A telescopic leg needs a guide at its mouth, where the inner tube slides out. Depths are measured from the mouth.

- Outer tube: 50 mm outside, 47 mm bore, two opposite 3.2 mm holes 32 mm deep, at 0 and 180°.
- Inner tube: polished aluminium, 40 mm, stroke 150 mm at 20 mm/s.
- The piece is also the end stop: a piston must halt with its face 100 mm deep, at up to 450 N.
- Two flat keys, 10 x 2 mm, lie at 0 and 180° with their inner faces 20.7 mm from the axis. Their tips reach to 89 mm deep and need holding sideways, at 39 N each.
- A felt ring, 44 mm outside and 3 mm thick, wipes the inner tube at the mouth.
- A guard sleeve slides over the outside, so nothing may exceed 50 mm across or stand out by more than 9 mm.
- No oil; people touch the tube. Three a year.

Acetal slides dry on polished aluminium, and at three a year it is turned from bar, with outside and bore in one chucking so that they run true.

The stop's position makes the body 100 mm long, and that length also guides the tube. The bore is 40.5 mm, 0.25 mm of play a side; the outside is 46.6 mm for the 47 mm tube. A flange of 50 mm rests on the tube's end, flush with it. It is 7 mm high and tapers to 43 mm, so the guard sleeve passes.

The felt sits in a closed groove, 44 mm across and 3 mm wide, within the flange. At the inner end two notches, 10.1 mm wide and 12 mm deep, hold the keys' tips with 1 mm to spare.

Two M3 inserts at 32 mm take set screws through the tube's holes. At the stop each carries 225 N, which is 225 / (3 × 1.5) = 50 MPa on the tube's wall.

The model, in build123d:

```python
"""Guide bush. It guides the inner tube, holds the felt ring and the keys' tips, and is the outer stop.
z = 0 is the outer tube's mouth, and z runs out of the tube, so depths are negative."""

from types import SimpleNamespace as Sizes
from build123d import *

BIG, SMALL, WALL = 50, 40, 1.5  # polished aluminium tube, cold drawn to EN 754-8: within 0.15 on its mean diameter and 0.35 at any point
EDGE = 0.5  # broken edges and lead-ins
INSERT = Sizes(d=4, length=3)
IN_TUBE = BIG - 2 * WALL - 0.4  # what is screwed fast in the outer tube
BUSH = Sizes(flange=7, rim=1, nose=43, length=100, bore=SMALL + 0.5, groove=44, groove_at=0.5, felt=3, squeeze=0.3, screw_at=-32)
KEY = Sizes(width=10, thick=2, r=20.7, seat=10.1, slot=10.2, slot_floor=19, tip=11, lead_in=1, pin_at=4.5)
HIGH = (Align.CENTER, Align.CENTER, Align.MAX)


def turn(angle):
    return Rot(0, 0, angle)


def lift(z):
    return Pos(0, 0, z)


def radial(r, angle, z):
    """A place whose z points away from the axis."""
    return turn(angle) * Pos(r, 0, z) * Rot(0, 90, 0)


def outline(points, plane=Plane.XZ):
    with BuildSketch(plane) as sketch:
        Polygon(*points, align=None)
    return sketch.sketch


def sink(places, d, depth):
    """Holes that go in from each place."""
    with Locations(*places):
        Cylinder(d / 2, depth, align=HIGH, mode=Mode.SUBTRACT)


def ring_slots(angles, floor, width, bottom, height):
    """Straight slots along a round piece, from that radius outward."""
    with Locations(*[turn(angle) * Pos(floor, 0, bottom) for angle in angles]):
        Box(BIG, width, height, align=(Align.MIN, Align.CENTER, Align.MIN), mode=Mode.SUBTRACT)


def ring_section(outside, inside):
    """Both lists run upward, as (diameter, z)."""
    return outline([(d / 2, z) for d, z in outside + inside[::-1]])


def land(d, bottom, top, into=-1):
    """A diameter with a chamfer at each end; into = 1 for a bore."""
    return [(d + into * 2 * EDGE, bottom), (d, bottom + EDGE), (d, top - EDGE), (d + into * 2 * EDGE, top)]


BUSH_OUT = [*land(IN_TUBE, -BUSH.length, 0)[:2], (IN_TUBE, 0), (BIG, 0), (BIG, BUSH.rim), (BUSH.nose, BUSH.flange)]
BUSH_IN = land(BUSH.bore, -BUSH.length, BUSH.flange, 1)
KEY_ANGLES = (0, 180)
BUSH_SCREWS = [radial(IN_TUBE / 2, angle, BUSH.screw_at) for angle in (0, 180)]

with BuildPart() as part:
    revolve(ring_section(BUSH_OUT, BUSH_IN), Axis.Z)
    sink([lift(BUSH.groove_at + BUSH.felt)], BUSH.groove, BUSH.felt)
    sink(BUSH_SCREWS, INSERT.d, 4)
    ring_slots(KEY_ANGLES, 0, KEY.seat, -BUSH.length, KEY.tip + 1)

result = part.part
```
